- An arbor in the step-up gear train of a dial indicator, between the turn counter's wheel and the main hand's pinion.
- Datum: front face of the rear jewel. The front jewel's rear face is 2.6 mm above it. Jewels: 0.70 hole, 2.0 across, 0.6 thick. A dial closes the space 0.4 mm beyond the front jewel.
- Driven by a 29-tooth brass wheel, module 0.3, 20 degrees, profile shift -0.5, at 5.55 mm centre distance. Its rim lies 1.4 to 2.0 mm above the datum. Step-up 29:8.
- Carries a 26-tooth brass wheel, 0.6 thick with a 1.2 mm bore, at 0.4 to 1.0 mm above the datum.
- Worst torque: 5.5 N mm, when the train overruns at a stop.
- Friction must be very low: the train is driven from its slow end.
- Indoors, lightly oiled. 10,000 a year.

Eight leaves at module 0.3 would be deeply undercut unless shifted, so I cut them with +0.5 shift. That matches the wheel's -0.5 and keeps the 5.55 mm centres. The leaves run from 1.0 to 2.3 mm above the datum, which covers the driving rim with at least 0.3 mm each side.

The carried wheel goes on from the rear, over a 1.22 mm seat, and is pressed against the end of the leaves. Seat and front shoulder are smaller than the 1.95 mm tooth root, so the hob runs out freely.

The pivots are 0.69 mm, with 0.05 mm of end play at each shoulder. At the worst torque the driving teeth push with 5.5 / 1.2 = 4.6 N, and the pivot roots see less than 40 MPa.

Material is 420 stainless: turned, hobbed, hardened, then the pivots are ground. Hard pivots in ruby keep friction and wear low.

CAD program (FreeCAD, mm):

```python
"""Third pinion. z runs to the front; the brief's datum, the front face of the rear jewel, is at z = 4.2 (BRIDGE_TOP)."""

import math
import FreeCAD as App
import Part
from FreeCAD import Vector

PRESS = 0.02


def toward(radius, angle):
    return Vector(radius * math.cos(math.radians(angle)), radius * math.sin(math.radians(angle)), 0)


MODULE, PRESSURE_ANGLE, SHIFT, BACKLASH = 0.3, 20, 0.5, 0.015
LEAVES = 8
PINION_D = 3.24
SHEET = 1
PLATE_Z = 6.8
BRIDGE_Z = 3.2
JEWEL_BORE = 0.7
BRIDGE_TOP = BRIDGE_Z + SHEET
WHEEL_T = 0.6
WHEEL_BORE = 1.2
LOWER_Z = 4.6
PIVOT_D, PIVOT_L, SHAKE, SEAT_D, COLLAR_D = JEWEL_BORE - 0.01, 0.8, 0.05, WHEEL_BORE + PRESS, 1.9


def steps(floor, roof, body):
    """An arbor between two jewels, as (diameter, from, to). body lists (diameter, from) above the first length."""
    marks = [(PIVOT_D, floor + SHAKE - PIVOT_L), *[(d, floor + SHAKE if z is None else z) for d, z in body], (PIVOT_D, roof - SHAKE)]
    tops = [z for _, z in marks[1:]] + [roof - SHAKE + PIVOT_L]
    return [(d, z, top) for (d, z), top in zip(marks, tops)]


THIRD_PINION = steps(BRIDGE_TOP, PLATE_Z, [(SEAT_D, None), (PINION_D, LOWER_Z + WHEEL_T), (SEAT_D, 6.5)])


def tooth_gap(teeth, shift, start, end):
    """One involute gap that the hob leaves, centred on +x, from start to end along the arbor."""
    alpha = math.radians(PRESSURE_ANGLE)
    pitch = MODULE * teeth / 2
    base, root, tip = pitch * math.cos(alpha), pitch + MODULE * (shift - 1.25), pitch + MODULE * (shift + 1)

    def flank(radius, side):
        lean = math.acos(min(1, base / radius))
        half_tooth = (math.pi / 2 + 2 * shift * math.tan(alpha) - BACKLASH / MODULE) / teeth + math.tan(alpha) - alpha - math.tan(lean) + lean
        return toward(radius, side * (180 / teeth - math.degrees(half_tooth)))

    def involute(part, side):
        return flank(base + (tip - base) * part, side)

    outside = Vector(tip + MODULE, 0, 0)
    outline = [
        Part.LineSegment(flank(root, -1), involute(0, -1)),
        Part.Arc(involute(0, -1), involute(0.1, -1), involute(0.3, -1)),
        Part.Arc(involute(0.3, -1), involute(0.6, -1), involute(1, -1)),
        Part.LineSegment(involute(1, -1), outside),
        Part.LineSegment(outside, involute(1, 1)),
        Part.Arc(involute(1, 1), involute(0.6, 1), involute(0.3, 1)),
        Part.Arc(involute(0.3, 1), involute(0.1, 1), involute(0, 1)),
        Part.LineSegment(involute(0, 1), flank(root, 1)),
        Part.LineSegment(flank(root, 1), flank(root, -1)),
    ]
    face = Part.Face(Part.Wire([curve.toShape() for curve in outline]))
    face.translate(Vector(0, 0, start))
    return face.extrude(Vector(0, 0, end - start))


lengths = []
for d, start, end in THIRD_PINION:
    length = Part.makeCylinder(d / 2, end - start, Vector(0, 0, start))
    if d > COLLAR_D:
        gap = tooth_gap(LEAVES, SHIFT, start, end)
        for i in range(LEAVES):
            length = length.cut(gap.rotated(Vector(0, 0, 0), Vector(0, 0, 1), (i + 0.5) * 360 / LEAVES))
    lengths.append(length)

result = lengths[0].multiFuse(lengths[1:]).removeSplitter()
Part.show(result)
```
